A belt drives the hollow input shaft of a robot's shoulder reducer. This part is the driven wheel on that shaft. Heights are from the shaft's end face, outward positive.
- Shaft end: 34 mm outside, 21 mm bore that stays open, four M3 threads on a 27.5 mm circle, 5.9 mm deep.
- Belt: round-tooth, 3 mm pitch, 9 mm wide, its middle at 5.25 mm. The wheel needs 48 teeth.
- The driving pulley has a flange on both sides of the belt.
- The reducer's fixed housing starts at −6 mm; a cover lies at 12.5 mm.
- Torque 1.2 N m at peak, speed up to 3,000 rpm, both directions.
- Dry, indoors, inside a closed arm.
- 1,000 a year.

Peak belt pull is only 1.2 / 0.0229 = 52 N, so aluminium 6061-T6 is strong enough and keeps the spinning mass low. The blank is turned from bar; the 48 grooves and the screw holes follow on the mill, with the tooth tips rounded 0.3 mm to spare the belt.

A 34 mm recess, 1.5 mm deep, centres the wheel on the shaft's end. Four M3 screws clamp a 6 mm web. Their heads lie in a 35 mm recess, 4 mm deep, so the wheel ends at 10 mm and stays 2.5 mm off the cover. About 3.8 mm of metal remains between that recess and the groove bottoms.

There is one flange, 50 mm across, on the reducer's side. The driving pulley already guides the belt both ways, and the open side lets the belt slip on. The 22 mm bore leaves the hollow shaft clear.

CAD program (CadQuery, mm):

```python
"""Large reducer pulley."""

import math
import cadquery as cq

LEAD_IN = 0.5
CLEAR = {2: 2.4, 2.5: 2.9, 3: 3.4, 4: 4.5, 5: 5.5, 8: 9}
SIZE_20 = {"bore": 21, "in_d": 34, "in_pcd": 27.5}
PILOT = 1.5  # depth of the recesses that centre on a reducer's output and input
BELT_PITCH = 3
BELT_LAND = 0.38
GROOVE_W = 2
GROOVE_DEPTH = 1.28
TOOTH_TIP_R = 0.3
BELTS = {"J2": {"width": 9, "driven": 48}}
PULLEY_RIM = 0.5  # a reducer pulley's flange stands this far over the input's end


def pitch_radius(teeth):
    return teeth * BELT_PITCH / (2 * math.pi)


def groove_centre(teeth):
    """How far the middle of a groove's round lies from the pulley's axis."""
    return pitch_radius(teeth) - BELT_LAND - GROOVE_DEPTH + GROOVE_W / 2


def pulley_grip(belt):
    return min(6, PULLEY_RIM + belt["width"] + 0.5)


belt = BELTS["J2"]
unit = SIZE_20
rim = 2.5

tip, top, inner = pitch_radius(belt["driven"]) - BELT_LAND, PULLEY_RIM + belt["width"] + 0.5, unit["bore"] / 2 + 0.5

toothed = (
    cq.Workplane("XY", origin=(0, 0, PULLEY_RIM))
    .circle(tip)
    .extrude(top - PULLEY_RIM)
    .polarArray(groove_centre(belt["driven"]), 0, 360, belt["driven"])
    .circle(GROOVE_W / 2)
    .cutBlind(top - PULLEY_RIM)
    .edges("|Z")
    .fillet(TOOTH_TIP_R)
)

pulley = (
    cq.Workplane("XY", origin=(0, 0, -PILOT))
    .circle(tip + rim)
    .extrude(PILOT + PULLEY_RIM)
    .union(toothed)
    .faces(">Z")
    .workplane()
    .cboreHole(2 * inner, unit["in_d"] + 1, top - pulley_grip(belt))
    .faces(">Z")
    .workplane()
    .polarArray(unit["in_pcd"] / 2, 45, 360, 4)
    .hole(CLEAR[3])
)

# A fitting bore with its lead-in.
pulley = (
    pulley.faces("<Z")
    .workplane()
    .hole(unit["in_d"], PILOT)
    .faces("<Z")
    .edges(cq.selectors.RadiusNthSelector(0))
    .chamfer(LEAD_IN)
)

result = pulley
```
